A fuse holder's tube stands on a folding toggle, and this fitting joins the two. 100,000 a year, in open air.

Datum: the holder's pivot axis, x toward the tube, z up.
- Tube: 25.4 mm outside, axis upright at x = 40, lower end at z = 6. It is bonded, and locked by a 3 mm pin at x = 26.8, z = 27.
- Toggle joint: an eye 17 mm wide on the pivoting part turns on a pin at x = 10, z = 27. The pin is up to 6.4 mm across and 32 mm long.
- Latch: a 12 mm wide plate presses toward the pole at x = 11, near z = 3, and must hold your part against a stop at x = 6.5. The folding moment is about 2.7 Nm. A spring pushes at x = 6.5, z = 13.5.
- End stop: when the holder has swung 192° open, a fixed toe at x = −67, z = −26 must catch it, with about 1 kN.

Four jobs sit round one tube seat, so this is a brass casting with sand cores, machined only at the seat and the pin holes.

The seat is bored 25.5 mm through, in a barrel 33 mm across, and the tube's end stands 4 mm out below it. Two arms form a fork with a gap of 18.6 mm, which gives the eye 0.8 mm each side. Their holes are 6.5 mm, so they turn freely on a 6.4 mm pin.

Under the fork hangs the latch tooth, 14 mm wide and 4.5 mm thick. Its tip is 24.5 mm below the pin, so 2.7 Nm becomes about 110 N there. That bends the tooth's root with only about 20 MPa.

A lug on the far side of the barrel meets the fixed toe when the holder swings over. It is struck just above the barrel's upper edge, so the shock has little lever on it.

CAD program (build123d, mm):

```python
"""Lower ferrule."""

from build123d import *

DRAFT = 2
TUBE_X = 160
FERRULE_D = 33
SEAT_D = 25.5
PIN_D = 3
PIN_X = 13.2
LOWER_PIN_L = 32
PIVOT_X = 120
OFFSET, FERRULE_Z, FORK_H = TUBE_X - PIVOT_X, (10, 36), 15
TOGGLE = (10, 27)
EYE_W = 17
FORK_PLAY = 0.8
FORK_HOLE = 6.5  # runs on the coiled pin, which is 6.4 at most where it is free (ISO 8748)
TOOTH_X, TOOTH_FACE, TOOTH_Z, TOOTH_TOP, TOOTH_W, ABUTMENT_Z = 6.5, 11, 2.5, 11, 14, 19
TOOTH = [(TOOTH_X, ABUTMENT_Z - 0.5, 0.5), (TOOTH_X, 7), (7.5, TOOTH_Z, 0.5), (TOOTH_FACE, TOOTH_Z, 0.5),
         (TOOTH_FACE, TOOTH_TOP, 0.5), (26, TOOTH_TOP), (26, 16.5)]
STOP_LUG = [(54, 11, 1.5), (58.5, 11, 1.5), (58.5, 26, 10), (60, 38, 10), (60, 47, 2), (54.5, 47, 2)]


def outline(*corners):
    with BuildSketch() as sketch:
        Polygon(*[c[:2] for c in corners])
        for x, y, radius in (c for c in corners if len(c) > 2):
            fillet(sketch.vertices().sort_by_distance((x, y, 0))[0], radius)
    return sketch.sketch


def drafted(sketch, width, angle=DRAFT, edge=0):
    """A side view, cast to its width with draft both ways from the parting at y = 0."""
    with BuildPart() as part:
        extrude(sketch, width / 2, dir=(0, 0, 1))
        draft(part.faces() - part.faces().filter_by(Plane.XY), Plane.XY, angle)
        if edge:
            fillet(part.edges().group_by(Axis.Z)[-1], edge)
        mirror(about=Plane.XY)
    return Plane.XZ * part.part


def barrel(low, high, edge):
    """A ferrule's round body; its ends are coned for draft."""
    r = FERRULE_D / 2
    with BuildPart() as part:
        with BuildSketch(Plane.XZ):
            add(outline((0, low - 2), (r, low, 0.8), (r, high, edge), (0, high + 2)))
        revolve(axis=Axis.Z)
    return part.part


def ferrule_fork():
    """The gap between the lower ferrule's arms."""
    half, root = EYE_W / 2 + FORK_PLAY, OFFSET - FERRULE_D / 2 + 0.5
    with BuildPart() as part:
        with BuildSketch(Plane.XY.offset(ABUTMENT_Z)):
            add(outline((-10, -half), (root, -half, 1.5), (root, half, 1.5), (-10, half)))
        extrude(amount=33)
    return part.part


def lower_ferrule_body():
    with BuildSketch() as arms:
        SlotCenterPoint(((TOGGLE[0] + OFFSET - 4) / 2, TOGGLE[1]), TOGGLE, FORK_H)
    with BuildPart() as part:
        add(Pos(X=OFFSET) * barrel(*FERRULE_Z, 0.8))
        add(drafted(arms.sketch, LOWER_PIN_L, edge=1))
        add(drafted(outline(*TOOTH), TOOTH_W))
        add(drafted(outline(*STOP_LUG), 11, 3, edge=1))
    return part.part


with BuildPart() as part:
    add(lower_ferrule_body())
    add(ferrule_fork(), mode=Mode.SUBTRACT)
    with Locations((OFFSET, 0, 0)):
        Hole(SEAT_D / 2)
    for x, diameter in ((TOGGLE[0], FORK_HOLE), (OFFSET - PIN_X, PIN_D)):
        with Locations(Plane.XZ), Locations((x, TOGGLE[1])):
            Hole(diameter / 2)

result = part.part
```
